To change the code of a small luggage lock, the user pushes a hidden tab with a pen, and the tab shifts a row of sleeves along a 2.5 mm spindle against a spring that rises to about 3 N. Measured along the spindle from the first dial's near face, the first sleeve's end lies 1 mm inside the dial's 5 mm bore, a fixed rib stands 3.5 mm outside the face, and the tab must travel exactly 2 mm between rib and dial. The pen comes through a slot in the floor of a groove in the lock's front, 0.3 to 4.2 mm to one side of the axis; the floor is 4.6 mm from the axis, and the outer surface beside the groove at least 6 mm. Nothing may stand proud of that surface, and 60,000 locks are built a year.

A pen pushes well off the axis, and a short slider would cock and jam. With a friction of 0.2 and the push at the far corner of the tab's ear, some 6 mm out, the guide must be longer than 2 x 0.2 x 6 = 2.4 mm. I give it 4.5 mm: a 1.5 mm plate and a 3 mm hub on one 2.75 mm bore. Acetal slides easily on the spindle and moulds in a plain two-part tool.

The hub is 4.7 mm across, so it enters the dial's bore and meets the sleeve there without play. The plate's thickness sets the travel: 3.5 - 1.5 = 2 mm, from the rib to the dial's face, so no other stop is needed.

An ear on one side of the plate rises 4.5 mm from the axis into the slot. It ends 0.1 mm below the groove's floor and 1.5 mm below the outer surface, where a pen's tip reaches it but a finger or a strap doesn't push it by accident. Play in the bore and the slot can lift it some 0.3 mm, still well below the outer surface.

The model, in FreeCAD:

```python
"""Reset tab.

z = 0 is the plate's face toward the first dial, 2 mm outside that dial's near face
while the tab rests on the rib. z runs away from the dial, y out to the slot.
The constants count the other way along the spindle, toward the dials: the dials'
middles, this face, and a sleeve's ends from its dial's middle.
"""

import FreeCAD as App
import Part
from FreeCAD import Vector

DIAL_YS = (-19.5, -5.5, 8.5)
RESET_Y = -24
SLEEVE_ENDS = (-1.5, 12.5)
SPINDLE = 2.5


def upright_edges(shape, corners):
    """The tab's edges along z at the given (x, y) corners."""
    middles = [Vector(x, y, 0.75) for x, y in corners]
    return [e for e in shape.Edges
            if any(e.CenterOfMass.distanceToPoint(m) < 1e-4 for m in middles)]


outline = [(-2.4, -2.4), (2.4, -2.4), (4, 1), (4, 4.5), (0.5, 4.5), (0.5, 3.4), (-2.4, 2.4)]
wire = Part.makePolygon([Vector(x, y, 0) for x, y in outline + outline[:1]])
tab = Part.Face(wire).extrude(Vector(0, 0, 1.5))
tab = tab.makeFillet(2, upright_edges(tab, [(-2.4, -2.4), (2.4, -2.4)]))
tab = tab.makeFillet(0.4, upright_edges(tab, [(4, 4.5), (0.5, 4.5)]))
tab = tab.makeFillet(1.5, upright_edges(tab, [(-2.4, 2.4)]))

# a long hub, so that it doesn't cock on the spindle
hub_end = RESET_Y - DIAL_YS[0] - SLEEVE_ENDS[0]
hub = Part.makeCylinder(4.7 / 2, -hub_end, Vector(0, 0, hub_end))

bore = Part.makeCylinder((SPINDLE + 0.25) / 2, 1.5 - hub_end + 2, Vector(0, 0, hub_end - 1))

result = tab.fuse(hub).cut(bore).removeSplitter()
Part.show(result)
```
